Each support leg of our reach truck holds one idle load wheel, and I need the axle it turns on. We build 300 a year.

Measure from the wheel's middle plane. The leg's two plates begin 55 mm to either side, are 15 mm thick and have 30.3 mm holes. Against the inner plate, from 70 mm on, lies a 20 mm rail web with a countersunk M8 clearance hole on the axis. Outside the outer plate there is free space, and the axle must come out that way when a wheel is changed in the field.

The wheel's bearings sit on bushes of 30.05 mm bore. Their middles are 24.5 mm either side of the datum plane. The worst load is 37.6 kN on the wheel, when the truck is about to tip forwards. The floor is dry, but the axle stands still for years and must not seize.

Half of 37.6 kN enters at each bearing, 38 mm from the middle of the nearest leg plate. That bends the axle with 18.8 kN × 38 mm = 714 N m, or 270 MPa at 29.96 mm diameter. Plain carbon steel would leave little for shocks, so I choose 42CrMo4.

The shape stays a plain pin, sawn from bright bar, chamfered 1 mm and ground. With no shoulder it slides out past the outer plate. It is 141 mm long: flush with the inner plate, where it meets the rail web, and 1 mm proud outside.

Both ends have an M8 thread 20 mm deep. The inner one takes the screw through the web, which pulls the axle against the rail and squeezes neither leg nor bearings. The outer one takes a puller if the pin sticks. Zinc plating slows rust in the holes.

The part in OpenSCAD (millimetres):

```openscad
// Load axle.
// Its screw holds it against the reach rail and squeezes nothing else; the outer thread takes a puller.

$fn = 96;
eps = 0.01;

M8_PITCH = 1.25;
BODY_HALF = 645;
SIDE_T = 15;
BODY_IN = BODY_HALF - SIDE_T;
LEG_IN = 505;
LEG_T = 15;
LEG_OUT = LEG_IN + LEG_T;
LOAD_AXLE_D = 30;
AXLE_HALF = (BODY_IN - LEG_OUT) / 2;

inner = -AXLE_HALF - LEG_T;
outer = AXLE_HALF + SIDE_T + 1;
d = LOAD_AXLE_D - 0.04;
chamfer = 1;

// A blind hole down from the origin, ending in the drill's point.
module drilled(d, depth) {
    rotate_extrude()
        polygon([
            [0, eps],
            [d / 2, eps],
            [d / 2, -depth],
            [0, -depth - d / 2 / tan(59)]
        ]);
}

// A blind thread down from the origin, drilled three pitches deeper.
module tapped(d, pitch, depth) {
    drilled(round((d - pitch) * 10) / 10, depth + 3 * pitch);
    translate([0, 0, -depth])
        cylinder(d = d, h = depth + eps);
}

module load_axle() {
    difference() {
        rotate_extrude()
            polygon([
                [0, inner],
                [d / 2 - chamfer, inner],
                [d / 2, inner + chamfer],
                [d / 2, outer - chamfer],
                [d / 2 - chamfer, outer],
                [0, outer]
            ]);
        translate([0, 0, outer])
            tapped(8, M8_PITCH, 20);
        translate([0, 0, inner])
            rotate([180, 0, 0])
                tapped(8, M8_PITCH, 20);
    }
}

load_axle();
```
